Clamp units for a car body hang on short arms that stick out sideways from the posts of a welding pallet. Please design the arm. The datum is the post's face, 76.2 mm wide, to which it is welded.

A clamp unit has a flat plate 12.7 mm thick that lies against one side of the arm, left or right depending on the post. It brings two 10 mm dowels, 66 mm apart along the arm, and two M8 × 25 screws, 22 mm apart, between them. The middle of this pattern is 68.9 mm from the post on some arms and 134.9 mm on others. We want one part for all of them.

The body rests on the clamp unit with up to 1.5 kN, as far as 355 mm from the post. On some arms a stand is also welded on top. A plate closes the free end. Weld spatter all round; 160 arms a year.

All variants come from one drilled piece of square tube, S355, 63.5 × 63.5 mm and 200 mm long. The holes go through both side walls, so a unit fits left or right.

The two positions are 66 mm apart, exactly the dowels' spacing, so they share the middle dowel hole. Three dowel holes and four M8 threads per side do the work of eight holes.

The 9.53 mm wall is chosen for those threads: it gives an M8 screw more than its own diameter of grip without nuts inside a closed tube. For strength it is ample, since 1.5 kN at 355 mm makes 18 MPa. The dowel holes are reamed to 10.03 mm, a slip fit, so a unit lifts off and returns to the same place. The last hole ends 27 mm before the tip, clear of the end plate's weld.

The model, in build123d:

```python
"""Outrigger. From the post's face along +Y, drilled on both sides for a blade in either of two places."""

from build123d import *

POST_TUBE = (76.2, 76.2, 9.53, 11)
ARM_TUBE = (63.5, 63.5, 9.53, 11)
DOWEL_FREE = 10.03
TRACK_Y = 360
POST_OUT = TRACK_Y + POST_TUBE[1] / 2
OUTRIGGER_L = 200
BLADE_SCREWS, BLADE_DOWELS = 22, 66  # their spans, in one row
INNER_CLAMP_Y = 467
OUTER_CLAMP_Y = INNER_CLAMP_Y + BLADE_DOWELS


def aim(point, way, x_dir=None):
    """A place whose Z axis points that way."""
    return Location(Plane(origin=point, x_dir=x_dir, z_dir=way))


UP = (0, 0, 1)
RIGHT = (1, 0, 0)


def facing(point, way):
    """A plate on edge: its Y axis up, its thickness that way."""
    return aim(point, way, Vector(UP).cross(Vector(way)))


def pair(span, middle=0):
    return middle - span / 2, middle + span / 2


def tube(section, plane=Plane.XY):
    """The section of a hollow bar."""
    width, height, wall, radius = section
    with BuildSketch(plane) as ring:
        RectangleRounded(width, height, radius)
        RectangleRounded(width - 2 * wall, height - 2 * wall, radius - wall, mode=Mode.SUBTRACT)
    return ring.sketch


ROW_FOOT = [[(y, 0) for y in pair(span)] for span in (BLADE_SCREWS, BLADE_DOWELS)]


def foot_holes(foot, screw, dowel, depth=None):
    """At the current locations."""
    for places, diameter in zip(foot, (screw, dowel)):
        with Locations(*places):
            Hole(diameter / 2, depth)


with BuildPart() as arm:
    extrude(tube(ARM_TUBE, Plane.XZ), amount=-OUTRIGGER_L)
    for axis in (INNER_CLAMP_Y, OUTER_CLAMP_Y):
        with Locations(facing((0, axis - POST_OUT, 0), RIGHT)):
            foot_holes(ROW_FOOT, 8, DOWEL_FREE)

result = arm.part
```
